A robot's 48 V fuse board lies flat on its base plate and needs a cover against fingers and spills, 20 a year. The board is 76 x 56 x 1.6 mm on 5 mm spacers, with M3 screws into the plate at x = ±33, y = ±23 from its middle; its cables, up to 8 mm thick, rise from plugs and leave towards -x, side by side from y = -17 to 27.5, with their centres 41 mm above the plate. When the robot folds down, a lid comes to 49 mm above the plate, and a 28 mm cross tube along y comes to rest with its axis at x = 35, 29 mm up. Behind x = -37 and beyond y = 4 the plate is cut away over the robot's battery, whose top lies 8 mm below the plate's.

The cables need height and the tube takes it away, so the roof is stepped. Behind x = 18.5 it is 47.5 mm high, 1.5 under the lid. In front it drops to 12.2, which leaves 2.8 mm under the tube. A plain box would have to stay under the tube everywhere, and the cables couldn't get out.

I sinter it in PA12 with 1.6 mm walls, open below, with 0.6 mm round the board's sides and front. Where its rear corner hangs over the battery, the gap under the rim is 8.3 mm, too low for a 12 mm finger. The cables leave by one slot in the back wall, 46 by 9.9 mm, right under the roof, so a spill on the plate stays well below it.

Two posts stand on the board at opposite corners. Their M3 screws pass through cover, board and spacer into the plate, so they hold both. The other two screws hold the board alone, and it stays put when the cover is off.

CAD program (build123d, mm):

```python
"""Power board cover."""

import math
from build123d import *

X, Y, Z = Vector(1, 0, 0), Vector(0, 1, 0), Vector(0, 0, 1)  # forward, left, up
CUT = Mode.SUBTRACT
BOTH = (1, -1)


def frame(origin, z, x=None):
    return Location(Plane(origin, x_dir=x, z_dir=z))


POST_FLOOR = 2.5  # under the head of a cover screw
CLEAR = {2.5: 2.9, 3: 3.4, 4: 4.5, 5: 5.5, 6: 6.6, 8: 9}
BOARD_T = 1.6
POWER_BOARD = (76, 56)
POWER_LIFT = 5
POWER_SCREWS = [(a * 33, b * 23) for a in BOTH for b in BOTH]
POWER_COVER_T, POWER_COVER_BACK, POWER_COVER_STEP, POWER_COVER_H, POWER_COVER_LOW, POWER_CABLES_Z = 1.6, -49, 18.5, 47.5, 12.2, 41


def chain(corners):
    """A face from corners that are a point, or the start, middle and end of an arc."""
    edges = []
    for here, ahead in zip(corners, corners[1:] + corners[:1]):
        if len(here) == 3:
            edges.append(Edge.make_three_point_arc(*here))
        if (here[-1] - ahead[0]).length > 1e-6:
            edges.append(Edge.make_line(here[-1], ahead[0]))
    return Face(Wire(edges))


def outline(points):
    """A polygon through (x, y) or (x, y, corner radius)."""
    spots, corners = [Vector(*p[:2]) for p in points], []
    for k, (point, spot) in enumerate(zip(points, spots)):
        if len(point) < 3 or not point[2]:
            corners.append([spot])
            continue
        back, on = (spots[k - 1] - spot).normalized(), (spots[(k + 1) % len(spots)] - spot).normalized()
        half = math.acos(back.dot(on)) / 2
        leg = point[2] / math.tan(half)
        corners.append([spot + back * leg, spot + (back + on).normalized() * point[2] * (1 / math.sin(half) - 1), spot + on * leg])
    return chain(corners)


def panel(x0, x1, y0, y1, radius=0):
    return outline([(x0, y0, radius), (x1, y0, radius), (x1, y1, radius), (x0, y1, radius)])


def along_x(sketch, a, b, mode=Mode.ADD):
    """Extrudes a sketch in (y, z) from x = a to b; along_y takes (x, z)."""
    extrude(Plane.YZ.offset(a) * sketch, b - a, dir=X, mode=mode)


def along_y(sketch, a, b, mode=Mode.ADD):
    extrude(Plane.XZ.offset(-a) * sketch, b - a, dir=Y, mode=mode)


def revolved(profile):
    """A solid about z from (radius, z) or (radius, z, chamfer)."""
    spots, points = [Vector(*p[:2]) for p in profile], []
    for k, (point, spot) in enumerate(zip(profile, spots)):
        points += [spot + (spots[j % len(spots)] - spot).normalized() * point[2] for j in (k - 1, k + 1)] if len(point) > 2 else [spot]
    return Solid.revolve(Plane.XZ * chain([[p] for p in points]), 360, Axis.Z)


def sink(profile, points, out, at):
    cutter = revolved([(0, profile[0][1]), *profile, (0, profile[-1][1])])
    add([at * frame(p, -out) * cutter for p in points], mode=CUT)


def counterbored(points, out, size, head_depth, depth, at=Location()):
    head, bore = {3: 6.5, 4: 8, 5: 10, 6: 11}[size] / 2, CLEAR[size] / 2
    sink([(head, 0), (head, head_depth), (bore, head_depth), (bore, depth)], points, out, at)


def leave_posts(posts, length=70):
    """Cut from a cover's room, so that screw posts stand in the cover."""
    add([frame(p, out) * Solid.make_cylinder(4.8, length) for p, out in posts], mode=CUT)


def drill_posts(posts, length=70):
    for point, out in posts:
        counterbored([Vector(point) + out * length], out, 3, length - POST_FLOOR, length + 1)


def power_cover_posts():
    return [((x, y, POWER_LIFT + BOARD_T), Z) for x, y in POWER_SCREWS[::3]]


def hood(inset):
    front, half = (size / 2 + 0.6 + POWER_COVER_T - inset for size in POWER_BOARD)
    back, riser, high, low = POWER_COVER_BACK + inset, POWER_COVER_STEP - inset, POWER_COVER_H - inset, POWER_COVER_LOW - inset
    along_y(outline([(back, 0.3), (front, 0.3), (front, low, 3 - inset), (riser, low, 1 + inset), (riser, high, 3 - inset), (back, high, 2 - inset)]), -half, half)

with BuildPart() as room:
    hood(POWER_COVER_T)
    leave_posts(power_cover_posts())
with BuildPart() as part:
    hood(0)
    add(room.part, mode=CUT)
    along_x(panel(-18, 28, POWER_CABLES_Z - 5.5, POWER_CABLES_Z + 4.4, 2), POWER_COVER_BACK, POWER_COVER_BACK + POWER_COVER_T, CUT)
    drill_posts(power_cover_posts())

result = part.part
```
